This ring joins a prosthetic hand to its forearm: the hand turns in it on bearings, and it locks into the forearm's ring by a 30 degree turn. From its hand-side face, two 20 x 32 x 7 mm bearings, 10 mm apart, start 3 mm back and are held by a ring for a DIN 472 32 groove; a 23 mm shaft collar passes the front. Three 4 mm balls on a 14.5 mm radius, at 0, 90 and 180 degrees, press on the face with 17 N each and must click every 15 degrees.

The forearm's ring has a 36.5 mm bore, 34 mm deep, and six claws 4.2 mm wide reaching in to 37.5 mm. Behind them, from 2.45 to 5.05 mm, is a 43 mm groove. A 5 mm wide latch must stop it turning back. It carries 343 N of pull and 23 N m of bending, in sweat, 250 a year.

Balls rolling over one face, thin walls and sweat together point to stainless 420. It is turned, so that pilots and bearing bore run true; notches and clicks are milled, and the clicked face is induction-hardened.

Six lugs, 42.4 mm across and 2.5 mm thick, sit behind the claws and take 343 / 6 = 57 N each in a straight pull. The notches between them are 5.1 mm wide: they pass the claws with 0.45 mm a side and hold the latch with 0.05.

Bending meets the lugs first. With 0.1 mm of play in the groove they bind at a tilt of 0.1 / 42 = 0.0024; the two 36.4 mm lands near the ends, with 0.1 mm of play over 24 mm, would bind at 0.0042. So one claw presses on its lug with up to 23 / 0.042 + 343 / 2 = 720 N. Acting 3 mm from the root and spread over about 10 mm of width, that gives 6 x 720 x 3 / (10 x 2.5²) = 207 MPa; even soft 420 yields only at about 345. The lands, about 19 mm apart, centre the part and take side loads; they would take the bending, at 23 / 0.019 = 1,200 N each, only if lugs and groove wore by a further 0.08 mm. Between them the outside is relieved to 34.4 mm, which leaves 1.2 mm of wall over the 32 mm bore.

The face has 24 conical dimples, 1.8 mm deep. Since 90 degrees is six clicks, all three balls seat together.

The part in CadQuery (millimetres):

```python
"""Coupling insert. Its hand-side face lies at z = -7, and the part runs from there toward -z."""

import cadquery as cq

LEAD_IN = 0.3
DIMPLE_DEPTH = 1.8
CLICKS = 24
CLICK_R = 14.5
WRIST_FACE = -7
RING_D = 51.5
WRIST_BORE, WRIST_OD, WRIST_W, BEARING_X = 20, 32, 7, -10  # ball bearings 6804
BEARING_GAP = 10
CLIP_X = BEARING_X - 2 * WRIST_W - BEARING_GAP
CLIP_GROOVE = 1.3
JOURNAL_END = -37.5
BORE_GROOVE_D = 33.7
SHOULDER_D = 23
INSERT_D = 36.4
INSERT_WAIST = (34.4, -31, -17)
LUGS = 6
LUGS_D = 42.4
LUGS_BACK = -12
LUGS_FRONT = -9.5
BAYONET_R = 1.05
LATCH_SLOT = 5.1


def sink(d):
    """A 90 degree countersink toward -z, d across at its mouth."""
    return cq.Solid.makeCone(d / 2 + 0.2, 0, d / 2 + 0.2, cq.Vector(0, 0, 0.2), cq.Vector(0, 0, -1))


def turned(profile):
    """A piece turned about z from its half section (diameter, z)."""
    return (
        cq.Workplane("XZ")
        .polyline([(d / 2, z) for d, z in profile])
        .close()
        .revolve(360, (0, 0, 0), (0, 1, 0))
    )


def sleeve(bore, d, z0, z1):
    return cq.Workplane("XY", origin=(0, 0, z0)).circle(d / 2).circle(bore / 2).extrude(z1 - z0)


INSERT_OUTSIDE = ((INSERT_D - 1.4, JOURNAL_END), (INSERT_D, JOURNAL_END + 1), (INSERT_D, LUGS_BACK), (LUGS_D - 2 * LEAD_IN, LUGS_BACK), (LUGS_D, LUGS_BACK + LEAD_IN),
                  (LUGS_D, LUGS_FRONT), (INSERT_D, LUGS_FRONT), (INSERT_D, WRIST_FACE))
INSERT_INSIDE = ((WRIST_OD + 0.6, JOURNAL_END), (WRIST_OD, JOURNAL_END + 0.6), (WRIST_OD, BEARING_X), (WRIST_OD - 3, BEARING_X),
                 (WRIST_OD - 3, LUGS_FRONT), (SHOULDER_D + 1, LUGS_FRONT), (SHOULDER_D + 1, WRIST_FACE))


def lug_notches():
    """Between the insert's lugs: the ring's claws pass through them, and the latch drops into one."""
    x0, x1 = INSERT_D / 2 + 0.01, RING_D / 2
    return (
        cq.Workplane("XY", origin=(0, 0, LUGS_BACK))
        .polarArray((x0 + x1) / 2, 0, 360, LUGS)
        .rect(x1 - x0, LATCH_SLOT)
        .extrude(LUGS_FRONT - LUGS_BACK)
        .edges("|Z")
        .fillet(BAYONET_R)
    )


waist, back, front = INSERT_WAIST
dimple = sink(2 * DIMPLE_DEPTH)
dimples = (
    cq.Workplane("XY", origin=(0, 0, WRIST_FACE))
    .polarArray(CLICK_R, 0, 360, CLICKS)
    .eachpoint(lambda loc: dimple.moved(loc))
)

result = (
    turned((*INSERT_OUTSIDE, *INSERT_INSIDE[::-1]))
    .cut(sleeve(waist, LUGS_D, back, front))
    .cut(sleeve(WRIST_BORE, BORE_GROOVE_D, CLIP_X - CLIP_GROOVE, CLIP_X))
    .cut(dimples)
    .cut(lug_notches())
)
```
